When a robot's tether snags, it pulls level with 3.6 kN, and this upright must carry that pull into the machine. It stands on a foot plate on the deck and is 743 mm high; the cabinet's roof, 6.35 mm thick, holds it with its top face 434 mm above the foot, and the pull acts 817 mm above the foot, on a socket whose cap closes the upper end. The socket's body, 36 mm in diameter, reaches 10 mm down inside, cables of 13 and 6 mm run down from it and leave toward the cabinet's middle 131 and 331 mm above the foot, a side frame stands 50 mm from the upright's axis, and one is needed a year, for use outdoors.

The upright is a beam held at deck and roof, with 383 mm of it and its socket free above the roof. The bending there is 3.6 kN × 0.383 m = 1.4 kN m.

A square tube of 80 × 5 mm in 6063-T6 takes this with about 42 MPa. The roof is welded round it at just that height, and the alloy keeps only some 65 MPa beside a weld, so I don't go thinner. The tube is stock, its flat sides suit the weld, and its 70 mm bore leaves room for the socket's body and both cables. Half its width is 40 mm, which clears the side frame by 10.

It is sawn to length. The only other work is two 20 mm holes in one wall, drilled for stock rubber grommets that keep the cables off the cut edges.

The part in CadQuery (millimetres):

```python
"""Tether post. Runs through the roof down to the deck, so that these two take the tether's pull."""

import cadquery as cq

PLATE_6 = 6.35
PLATE_13 = 12.7
GROMMET_HOLE = 20

HULL_TOP = 450
DECK_Z = HULL_TOP + PLATE_13
TETHER_POST = dict(side=80, wall=5, top=1212, ports_z=(600, 800))


def square_post(w, h, wall, length):
    outer = cq.Workplane("XY").rect(w, h).extrude(length).edges("|Z").fillet(2 * wall)
    inner = cq.Workplane("XY").rect(w - 2 * wall, h - 2 * wall).extrude(length).edges("|Z").fillet(wall)
    return outer.cut(inner)


TETHER_LOW = DECK_Z + PLATE_6
TETHER_PORTS = [(0, z - TETHER_LOW) for z in TETHER_POST["ports_z"]]

p = TETHER_POST
tube = square_post(p["side"], p["side"], p["wall"], p["top"] - TETHER_LOW)
ports = (
    cq.Workplane("YZ", origin=(p["side"] / 2, 0, 0))
    .pushPoints(TETHER_PORTS)
    .circle(GROMMET_HOLE / 2)
    .extrude(-p["wall"])
)

result = tube.cut(ports)
```
